This part joins the sliding table of a gantry's cross axis to the upright that carries the vertical axis. Origin: centre of the table's top, in mm.

- Table: four M8 threads on 140 (along the axis) x 128; two 6 mm pins, 128 apart across the axis, stand 8 high. The front one is round; the rear one is a diamond pin, relieved toward the first, and sets only the angle.
- A fixed cover strip, 100 wide, runs 3 below the table's top.
- Upright: 20 thick, 140 wide, rear face 118 in front of the origin. It hangs below the table, past a bridge whose edge is 100 in front. Three M8 screws, 30 apart, come through it 10 above the table's top.
- Two braces, 12 thick, at 50 each side, stand behind the upright on this part. They have M6 threads in their feet, 30 and 115 behind its rear face.
- Overturning moment: 180 Nm.
- One per machine, 20 a year.

The upright must clear the bridge's edge, so the plate reaches 118 mm forward and leaves 18 mm between them. It is 220 x 200 x 20 mm, milled from 6061 on both faces for a flat seat on the table.

Thickness comes from the front edge, where three M8 threads are tapped 16 mm deep. In 20 mm they keep 6 mm of metal above and below. Strength is no issue: 180 Nm on 185 x 20² / 6 = 12,300 mm³, across the front table screws and their pin hole, gives 15 MPa.

- The table screws are sunk 9 mm from above, so that their heads stay below the top face.
- The brace screws come from below. One pair lies over the cover strip, only 3 mm away, so their heads are sunk 7 mm.
- Two 6.03 mm holes slip over the table's pins, and the plate returns to the same place after service.

Edge holes are drilled in a jig, and the plate is left uncoated.

The part in CadQuery (millimetres):

```python
"""Saddle plate."""

import cadquery as cq


def span(size, middle=0):
    return middle - size / 2, middle + size / 2


def grid(xs, ys):
    return [(x, y) for x in xs for y in ys]


PITCH = {8: 1.25}
CORE = {8: 6.8}
CLEAR = {6: 6.6, 8: 9}
SINK = {6: 11, 8: 14.5}
DOWEL_SLIP = 6.03
WALL_T = 9
LEDGE = 20
WIDE_W = 170
BLOCK_X = 70
PLATE_T = 20
SADDLE_W, SADDLE_Y = 220, (-118, 82)
UPRIGHT_SCREWS = (-30, 0, 30)
BRACE_X = span(100)
BRACE_FOOT_SCREWS = (30, 115)


def tap_blind(thread, depth):
    """A blind tapped hole along +y from the front edge, at x = 0."""
    pilot = CORE[thread]
    bottom = depth + 3 * PITCH[thread]
    return (
        cq.Workplane("XY", origin=(0, SADDLE_Y[0], PLATE_T / 2))
        .polyline([
            (0, 0),
            (thread / 2, 0),
            (thread / 2, depth),
            (pilot / 2, depth),
            (pilot / 2, bottom),
            (0, bottom + 0.3 * pilot),
        ])
        .close()
        .revolve(360, (0, 0), (0, 1))
    )


table_width = WIDE_W - 2 * WALL_T - 4
table_y = span(table_width - LEDGE)
table_bolts = grid(span(2 * BLOCK_X), table_y)
table_dowels = grid([0], table_y)
brace_screws = grid(BRACE_X, [SADDLE_Y[0] + y for y in BRACE_FOOT_SCREWS])

top = cq.Workplane("XY", origin=(0, 0, PLATE_T))
underside = cq.Workplane(cq.Plane(origin=(0, 0, 0), xDir=(-1, 0, 0), normal=(0, 0, -1)))

plate = (
    cq.Workplane("XY", origin=(0, sum(SADDLE_Y) / 2, 0))
    .box(SADDLE_W, SADDLE_Y[1] - SADDLE_Y[0], PLATE_T, centered=(True, True, False))
    .edges("|Z")
    .fillet(4)
    .copyWorkplane(top)
    .pushPoints(table_bolts)
    .cboreHole(CLEAR[8], SINK[8], 9)
    .copyWorkplane(top)
    .pushPoints(table_dowels)
    .hole(DOWEL_SLIP)
    .copyWorkplane(underside)
    .pushPoints(brace_screws)
    .cboreHole(CLEAR[6], SINK[6], 7)
)

upright_hole = tap_blind(8, 16)
for x in UPRIGHT_SCREWS:
    plate = plate.cut(upright_hole.translate((x, 0, 0)))

result = plate
```
